An instrument box on a mast needs its front closed, and an alpha-particle spectrometer mounted on the outside of that closure.

- Datum: centre of the box's open front, which is 160 mm wide (x) and 250 mm high (y).
- Box: two 7.94 mm end plates at top and bottom, with M4 threads in their front edges at x = ±50, y = ±121 mm.
- Spectrometer: a 180 mm cube of 2.4 kg, centred on the datum, with four M4 threads at x = ±27, y = ±27 mm. Its screws go in from inside the box.
- A 3 mm lead runs from the box into the cube's middle.
- The front must come off as one with the spectrometer, for access to the electronics.
- Launch: 8 g across the mast, 190 N at the cube's centre.
- One a year.

A flat plate answers all of this, so it is cut from 3.04 mm aluminium 5052-H32 by laser and needs no bend. It is 160 x 250 mm, flush with the box.

The cube hangs 90 mm in front of the plate. At launch that makes 190 x 0.09 = 17 N m, which four M4 screws at 54 mm spacing hold with about 160 N each. The plate's edges also bear on the box all round.

The cube covers y = ±90 mm. The four outer screws at ±121 mm stay in the open, so front and spectrometer come away together with a key from outside. Those 4.5 mm holes have to meet threads in the middle of a 7.94 mm edge, so only 1.7 mm of sheet remains beyond them. That is thin, but the screws mainly clamp.

A 16 mm hole in the middle lets the lead through with room to spare.

The model, in build123d:

```python
"""Neutron front."""

from build123d import *

CASE_W = 160
CASE_H = 250
CASE_L = 226
CASE_T = 3.04
CASE_END_T = 7.94
CASE_FRONT_SCREW = 50
HEAD_BOLT = 27
CLEAR = {3: 3.4, 4: 4.5, 5: 5.5, 6: 6.6, 8: 9, 10: 11}
UNDER, OVER = (Align.CENTER, Align.CENTER, Align.MAX), (Align.CENTER, Align.CENTER, Align.MIN)


def four(x, y, z=0):
    return [Pos(i * x, j * y, z) for i in (-1, 1) for j in (-1, 1)]


def on(frames, places):
    frames, places = ([v] if isinstance(v, Location) else v for v in (frames, places))
    return [frame * place for frame in frames for place in places]


def raised(places, height):
    return on(places, Pos(0, 0, height))


CASE_END_Y = CASE_H / 2 - CASE_END_T / 2


def holes(places, d, depth):
    with Locations(*raised(places, 1)):
        Cylinder(d / 2, depth + 1, align=UNDER, mode=Mode.SUBTRACT)


FRONT_SCREWS = four(CASE_FRONT_SCREW, CASE_END_Y, CASE_L + CASE_T)
drop = 0

with BuildPart() as part:
    Box(CASE_W, CASE_H, CASE_T, align=OVER)
    holes(raised(FRONT_SCREWS, -CASE_L) + on(Pos(0, -drop), four(HEAD_BOLT, HEAD_BOLT, CASE_T)), CLEAR[4], CASE_T)
    holes([Pos(0, -drop, CASE_T)], 16, CASE_T)

result = part.part
```
